- Job: joins a robot's forearm tube to the housing of its first wrist joint. 4,000 a year.
- Datum: the housing's seat, z = 0, with z toward the tube.
- Housing: a collar with a 66 mm bore, 6.9 deep. Eight countersunk M3 x 8 screws come in radially at z = 3.3, at 33° and every 42° after it; their heads end at radius 36.2.
- A rubber band covers the collar from z = 0 to 7.1 and needs a shoulder there.
- Tube: 75 mm outside, 69.8 mm bore, its end at z = 9, bonded on. A blind keyway at 180°, 4.02 wide and 6 long with its floor at radius 36.6, must set the angle.
- Wires pass through the middle.
- Worst loads, when a push at the tool makes the arm's brakes slip: 120 N m of twist, or 56 N m of bending at the seat.
- Splashes must not get in along the screws.

Everything here is round except the holes, so it is turned from 6061-T6 bar, drilled and anodised, with no tool to pay for.

The housing end is a spigot 0.03 mm under the collar on the radius. Its wall is 10 mm thick, so the threads stay blind and nothing leaks in along them. Each screw gets 4.8 mm of thread. Under 56 N m of bending the most loaded one carries 2 × 56 / (8 × 0.033) = 424 N, and under 120 N m of twist each carries 120 / (8 × 0.033) = 455 N.

A narrow rim, flush with the tube's skin, from 7.1 to 9 mm, is the band's shoulder and the tube's stop. Behind it a spigot of 3 mm wall enters the tube by 20 mm with 0.05 mm for adhesive. At 120 N m the bond's shear is only 0.8 MPa.

A 4 mm pin, pressed in at 180°, stands 1.15 mm proud and slides into the keyway. The 46 mm bore flares toward the tube for the wires.

The part in build123d (millimetres):

```python
"""Forearm wrist end."""

from math import cos, radians, sin
from types import SimpleNamespace
from build123d import *

PITCH = {2: 0.4, 3: 0.5, 4: 0.7, 5: 0.8, 6: 1}
SLIP = 0.03
BOND = 0.05
SMALL = SimpleNamespace(
    name="Small", r=38, seam=46.3, band=7.1, face=53.4,
    rim=(14, 43), flank=14, crotch=4, lid_top=59, lid_round=12,
    post_r=29.5, posts=(60, 180, 300), lid_post=10, lid_screw=6,
    # size 14 gear
    gear_r=35, ring_r=25.5, spline_r=17.5, roller=2.3, cam=(-43, -37), screw=3,
    output_z=-46, gear_z=(-41, -27), plate_z=(-24.5, -21.5), deck=6,
    gear_bolt_r=32, gear_bolts=range(30, 360, 60), gear_screw=25, gear_dowel=0,
    flange_bolt_r=22, flange_bolts=range(0, 360, 45), flange_screw=10, pilot_r=18.5,
    # shaft and sealed 6803 bearings
    bearing=(17, 19.9, 26, 5), front_z=-49, rear_z=-28,
    bore_ring=(27.2, 1.2, 2.2), shaft_ring=(16.2, 1, 1.6),
    shaft_bore=12, cam_seat=19, collar=21, rotor_seat=16.5, brake_seat=15, hub_seat=14, sleeve=(11, 9),
    # motor, board, brake and encoders
    stator_r=25, air_gap_r=15, stack=(-16.5, -4.5), end_turn=3.5, lead_r=21, bulkhead=(0.5, 3),
    board_z=6, board_r=34, lead_angle=240, window=(14, 24),
    solenoid_r=19, solenoid_angle=135, washer_r=11, encoder_r=14, reader_angle=114,
    wave_strip=0.35, wave_force=130,  # the brake is set to slip at 36 N m on the joint
    motor_torque=0.35, friction=5, gear_torque=14, peak=28, motor_amps=2.5,
    plate_r=17, grommet_x=27.5, grommet=(8.5, 1.6),  # for bundles of 1.9 to 2.4
    plug_r=28, plugs=dict(J1=24, J2=44, J3=-24, J4=-44, J5=272, J6=160, J7=104, J8=207, J9=82),
    tails=((60, 70), (48, 65)), outlet_tail=70, leads=(52, 26, 27, 88),
)
DOWEL_D = 4
DOWEL_L = 8
DOWEL_TIGHT = DOWEL_D - 0.02
SPIGOT_R = 33
RADIAL_AT = 3.3
RADIAL_SCREWS = [33 + 42 * k for k in range(8)]  # one wider gap, so that the holes meet one way only
FORE_TUBE_R = 37.5
TUBE_WALL = 3
TUBE_LAP = 20
KEY_PIN_AT = 3.5
WRIST_END = 9


def polar(r, angle):
    return r * cos(radians(angle)), r * sin(radians(angle))


def broken(corners):
    """An outline in which each corner (r, z, c) is chamfered by c."""
    points = []
    for k, (r, z, *c) in enumerate(corners):
        here = Vector(r, z)
        near = [Vector(corners[k - 1][:2]), Vector(corners[(k + 1) % len(corners)][:2])]
        points += [tuple(here + (n - here).normalized() * c[0])[:2] for n in near] if c else [(r, z)]
    return points


def half_section(corners, plane=Plane.XZ, blends=()):
    """The sketch of a turned piece from its (radius, height) corners; a blend is a corner with its radius."""
    with BuildSketch(plane) as sketch:
        with BuildLine():
            Polyline(*broken(corners), close=True)
        make_face()
        for corner, radius in blends:
            fillet(sketch.vertices().sort_by_distance(corner)[0], radius)
    return sketch.sketch


def holes(points, d, start, end, plane=Plane.XY):
    """Holes along the plane's normal, from one height to another."""
    with Locations(*[plane.location * Pos(x, y, (start + end) / 2) for x, y in points]):
        Cylinder(d / 2, abs(end - start), mode=Mode.SUBTRACT)


def tapped(points, d, start, end, plane=Plane.XY):
    """Blind threads, with the core hole two pitches deeper."""
    holes(points, d, start, end, plane)
    holes(points, d - PITCH[d], start, end + 2 * PITCH[d] * (1 if end > start else -1), plane)


def radial(angle, z):
    """A plane whose normal points out from the Z axis."""
    return Plane(origin=(0, 0, z), x_dir=(0, 0, 1), z_dir=(*polar(1, angle), 0))


def radial_threads(z):
    for angle in RADIAL_SCREWS:
        tapped([(0, 0)], 3, SPIGOT_R, SPIGOT_R - 5.8, radial(angle, z))


def tube_seat(tube_r):
    return tube_r - TUBE_WALL + 0.4


def key_pin_hole(tube_r, shoulder, angle=0):
    """The plane on a spigot from which its key pin's hole is drilled."""
    return radial(angle, shoulder + KEY_PIN_AT).offset(tube_seat(tube_r))


def wrist_end_section():
    spigot, end = tube_seat(FORE_TUBE_R) - BOND, WRIST_END + TUBE_LAP
    return [(23, 0, 1), (SPIGOT_R - SLIP, 0, 0.3), (SPIGOT_R - SLIP, SMALL.band), (FORE_TUBE_R, SMALL.band), (FORE_TUBE_R, WRIST_END),
            (spigot, WRIST_END), (spigot, end, 0.8), (spigot - 3, end, 0.5), (spigot - 3, WRIST_END + 5), (23, SMALL.band)]


with BuildPart() as end:
    revolve(half_section(wrist_end_section()), Axis.Z)
    radial_threads(RADIAL_AT)
    holes([(0, 0)], DOWEL_TIGHT, 0, -DOWEL_L, key_pin_hole(FORE_TUBE_R, WRIST_END, 180))

result = end.part
```
